A manipulator's forearm hangs from a vertical spindle and swings by hand. Design the housing for that spindle's bearings. Heights run up from the housing's lower face.

- Lower taper roller bearing, 50 × 80 × 20: its cup bears upward at 30 mm. A shaft seal, 60 × 80 × 8, sits below it.
- Upper taper roller bearing, 40 × 68 × 19: its cup bears downward at 161 mm. Above it a dust cap with a 67.8 mm spigot enters 8 mm from the top, which is at 192 mm.
- Two 12 mm plates of the welded head grip the housing at 64 to 76 mm and 138 to 150 mm.
- A brake disc, 8 mm thick, is fixed to the lower face on a 90 mm circle and brings 150 N m.

The forearm's overturning moment is about 1.7 kN m. Indoors; 300 a year.

The moment becomes a pair of forces of about 11 kN at bearings 150 mm apart, so both seats must stay round and in line. Welding would spoil them. I bore the housing from thick-walled S355 tube, weld it into the head, and only then finish the seats.

The outside is 100 mm. Round the lower bearing this leaves a 10 mm wall, and the 90 mm circle runs along its middle. Six M5 threads hold the disc there. Between them, six 3 mm pins take the torque: 150 N m / (6 × 45 mm × 7.07 mm²) = 79 MPa, so the screws only clamp.

Both seats are 0.04 mm under the cups' size for a press fit. The upper cup bears on a 62 mm shoulder, 15 mm long. Below it the bore opens to 73 mm, which clears the lower bearing's cage and still leaves that cup a 3.5 mm shoulder.

The model, in CadQuery:

```python
"""Elbow housing. The relief between the seats clears the lower bearing's cage."""

from math import radians, tan
import cadquery as cq

SHOULDER_L = 15
DISC_T = 8
ELBOW_D = 100
ELBOW_BORE = 62
ELBOW_L = 192
ELBOW_LOWER = (50, 80, 20)
ELBOW_UPPER = (40, 68, 19)
ELBOW_LOWER_Z = 30
ELBOW_UPPER_Z = 161
ELBOW_RELIEF = 73
ELBOW_DISC_PCD = 90
DISC_PIN_D, DISC_PIN_L = 3, 16  # in the middle of the housing's 10 mm wall
CUP_FIT = -0.04
EDGE, RELIEF_EDGE = 1, 0.5
SCREW_D, SCREW_CORE, SCREW_THREAD, SCREW_DEPTH = 5, 4.2, 15, 17


def profile(*points):
    """Half section from points (r, z)."""
    return cq.Workplane("XZ").polyline(points).close()


def turned(section):
    return section.revolve(360, (0, 0, 0), (0, 1, 0))


def drill(d, depth, *steps):
    """A blind hole's tool, with a drill point of diameter d below the steps."""
    r = d / 2
    return turned(profile((0, -0.5), *steps, (r, depth), (0, depth + r * tan(radians(31)))))


outer = ELBOW_D / 2
lower = (ELBOW_LOWER[1] + CUP_FIT) / 2
relief = ELBOW_RELIEF / 2
bore = ELBOW_BORE / 2
upper = (ELBOW_UPPER[1] + CUP_FIT) / 2
shoulder_z = ELBOW_UPPER_Z - SHOULDER_L

body = turned(profile(
    (outer - EDGE, 0),
    (outer, EDGE),
    (outer, ELBOW_L - EDGE),
    (outer - EDGE, ELBOW_L),
    (upper + EDGE, ELBOW_L),
    (upper, ELBOW_L - EDGE),
    (upper, ELBOW_UPPER_Z),
    (bore + EDGE, ELBOW_UPPER_Z),
    (bore, ELBOW_UPPER_Z - EDGE),
    (bore, shoulder_z + EDGE),
    (bore + EDGE, shoulder_z),
    (relief, shoulder_z),
    (relief, ELBOW_LOWER_Z + RELIEF_EDGE),
    (relief + RELIEF_EDGE, ELBOW_LOWER_Z),
    (lower, ELBOW_LOWER_Z),
    (lower, EDGE),
    (lower + EDGE, 0),
))

screw_hole = drill(
    SCREW_CORE, SCREW_DEPTH,
    (SCREW_D / 2, -0.5), (SCREW_D / 2, SCREW_THREAD), (SCREW_CORE / 2, SCREW_THREAD),
).val()
pin_hole = drill(DISC_PIN_D, DISC_PIN_L - DISC_T + 2, (DISC_PIN_D / 2, -0.5)).val()

screw_holes = (
    cq.Workplane("XY")
    .polarArray(ELBOW_DISC_PCD / 2, 0, 360, 6)
    .eachpoint(lambda loc: screw_hole.moved(loc))
)
# the pins take the brake's 150 N m, at 79 MPa
pin_holes = (
    cq.Workplane("XY")
    .polarArray(ELBOW_DISC_PCD / 2, 30, 360, 6)
    .eachpoint(lambda loc: pin_hole.moved(loc))
)

result = body.cut(screw_holes).cut(pin_holes)
```
